Through the round opening in a robot's load plate one looks down on the lift's carrier, which is full of holes. A cover is wanted that closes them and keeps dropped screws and dirt out of the gears below.

Heights are from the carrier's top face.
- The load plate turns above, its underside at +39. Its opening has a radius of 185 mm.
- Six 90 mm holes in the carrier, centred 115 mm from the axis, are to be covered.
- A camera with an 84 mm flange stands on the carrier in the middle and looks up. It must come out without the cover.
- Three M4 threads lie 120 mm from the axis, at 30°, 150° and 270°.
- The turntable's ring begins at a radius of 234 mm.
- The cover rises and falls with the carrier but doesn't turn. It carries no load.
- 200 a year, indoors.

A tub does more than a flat disc: whatever falls in stays there until it is picked out. Its floor is 352 mm across before the corner's rounding and so covers the six holes, which reach 160 mm from the axis. Its wall is 33 mm high and stops 6 mm below the turning plate.

It is vacuum-formed in ABS over a plug, since 200 a year don't pay for an injection mould. The wall leans outward by 5° to come off the plug, and the floor's edge is rounded at 8 mm so that the sheet doesn't thin there. The part is 2.2 mm thick.

The rim's radius is 179 mm, so it can be lifted out through the opening. A 6 mm ring beside it stays uncovered. A router then opens the floor to 88 mm, which passes the camera's flange, and drills three 4.5 mm holes.

CAD program (build123d, mm):

```python
"""Well. A formed tub under the plate's opening; it stays with the carrier."""

import math
from build123d import *

WELL_R, WELL_H, WELL_T, WELL_DRAFT, WELL_SCREW_R, WELL_HOLE = 176, 33, 2.2, 5, 120, 88
CLEAR = {3: 3.4, 4: 4.5, 5: 5.5, 6: 6.6, 8: 9, 10: 11, 12: 13.5}
LOW = (Align.CENTER, Align.CENTER, Align.MIN)


def polar(r, angle):
    return r * math.cos(math.radians(angle)), r * math.sin(math.radians(angle))


def circle_of(r, count, start=0):
    return [polar(r, start + 360 * k / count) for k in range(count)]


def section(*points):
    """Half the section of a round piece, as (radius, z)."""
    return Plane.XZ * Face(Wire.make_polygon(points))


def well_form(inset):
    """The tub as a solid, inset from its outer face and run on past its rim; with inset WELL_T it is the forming tool."""
    draft = math.radians(WELL_DRAFT)
    r, top = WELL_R - inset / math.cos(draft), WELL_H + 6
    with BuildPart() as form:
        revolve(section((0, inset), (r + inset * math.tan(draft), inset), (r + top * math.tan(draft), top), (0, top)), Axis.Z)
        fillet(form.edges().filter_by(GeomType.CIRCLE).sort_by(Axis.Z)[0], 8 - inset)
    return form.part


with BuildPart() as well:
    add(well_form(0))
    add(well_form(WELL_T), mode=Mode.SUBTRACT)
    Cylinder(2 * WELL_R, WELL_H, align=LOW, mode=Mode.INTERSECT)
    Hole(WELL_HOLE / 2)
    with Locations(*circle_of(WELL_SCREW_R, 3, 30)):
        Hole(CLEAR[4] / 2)

result = well.part
```
